Two wheels grip the 1.75 mm filament of a 3D printer and push it to the nozzle; this is the second one, on a sprung arm. The first wheel is 8 mm across where it grips and has a 19-tooth gear of module 0.5 beside that, 3 mm wide; with filament between them the axes are 9.5 mm apart. From the filament's middle plane the gear runs from 1.5 to 4.5 mm. The arm's fork is open from -2.8 to +4.8 mm, measured at the filament, and each side closes in by 1 degree of draft toward its floor, 5.65 mm behind the axis; above and below the axis 5.7 mm is free. The wheel turns on a needle cage K 3 x 5 x 7, whose needles run directly in it, at up to 72 rpm. The arm presses with 35 N, and the gear passes up to 250 N mm.

Because the needles run in the wheel itself, the bore is a bearing race and has to be hard and ground. That settles the material: 100Cr6, hardened. It also keeps the gripping surface from wearing.

The wheel is 7 mm long, the same as the cage. At each side of the fork it has 0.2 mm of play at the axis, and still 0.12 mm where the gear's tips pass the floor, 5.25 mm behind the axis. The grip is 8 mm across like its partner's, so at 9.5 mm between axes the gap is 1.5 mm and each wheel bites about 0.12 mm into the filament. The grip is knurled.

The gear has the partner's 19 teeth, so both surfaces run at one speed and both push. At 250 N mm the teeth carry 250 / 4.75 = 53 N, little for hardened steel 3 mm wide. Under their roots 1.6 mm of wall is left round the 5 mm bore.

The blank is turned, reamed and knurled in one chucking, then hobbed and hardened, and the bore is ground last.

CAD program (build123d, mm):

```python
"""Idler wheel. Hardened; the needles run in its ground bore."""

import math
from build123d import *

MODULE = 0.5
GRIP_TEETH = 19
BACKLASH = 0.06
GRIP_D = 8


def across(axis, at):
    return {"x": Plane.YZ.offset(at), "y": Plane.XZ.offset(-at), "z": Plane.XY.offset(at)}[axis]


def grow(faces, axis, length, draft=0, mode=Mode.ADD):
    way = Vector(*(math.copysign(a == axis, length) for a in "xyz"))
    extrude([f if f.normal_at().dot(way) > 0 else -f for f in faces], amount=abs(length), dir=way, taper=draft, mode=mode)


def boss(axis, at, to, spots, d, draft=0, mode=Mode.ADD):
    with BuildSketch(across(axis, at)) as sketch:
        with Locations(*spots):
            Circle(d / 2)
    grow(sketch.sketch.faces(), axis, to - at, draft, mode)


def holes(axis, at, to, spots, d, draft=0):
    boss(axis, at, to, spots, d, draft, Mode.SUBTRACT)


def teeth(at, to, count, shift=0, phase=0):
    """Involute teeth about z, pressure angle 20."""
    pitch, angle = MODULE * count / 2, math.radians(20)
    base, tip, root = pitch * math.cos(angle), pitch + MODULE * (1 + shift), pitch - MODULE * (1.25 - shift)
    involute = lambda a: math.tan(a) - a
    thick = (MODULE * (math.pi / 2 + 2 * shift * math.tan(angle)) - BACKLASH) / (2 * pitch) + involute(angle)
    half = lambda r: thick - involute(math.acos(min(base / r, 1)))
    polar = lambda r, a: (r * math.cos(a), r * math.sin(a))
    low, step = max(base, root), 2 * math.pi / count
    with BuildSketch(Plane.XY.offset(at)) as sketch:
        with BuildLine():
            for a in (math.radians(phase) + k * step for k in range(count)):
                for side in (-1, 1):
                    ThreePointArc(*(polar(r, a + side * half(r)) for r in (low, (low + tip) / 2, tip)))
                    if root < base:
                        Line(polar(root, a + side * half(root)), polar(low, a + side * half(low)))
                Line(polar(tip, a - half(tip)), polar(tip, a + half(tip)))
                Line(polar(root, a + half(root)), polar(root, a + step - half(root)))
        make_face()
    grow(sketch.sketch.faces(), "z", to - at)


O = [(0, 0)]
GRIP_HALF = 1.5
TEETH_END = 4.5
WHEEL_BORE = 5
WHEEL_L = 7
WHEEL_FRONT = TEETH_END - WHEEL_L

with BuildPart() as wheel:
    boss("z", WHEEL_FRONT, GRIP_HALF, O, GRIP_D)
    teeth(GRIP_HALF, TEETH_END, GRIP_TEETH)
    holes("z", WHEEL_FRONT, TEETH_END, O, WHEEL_BORE)

result = wheel.part
```
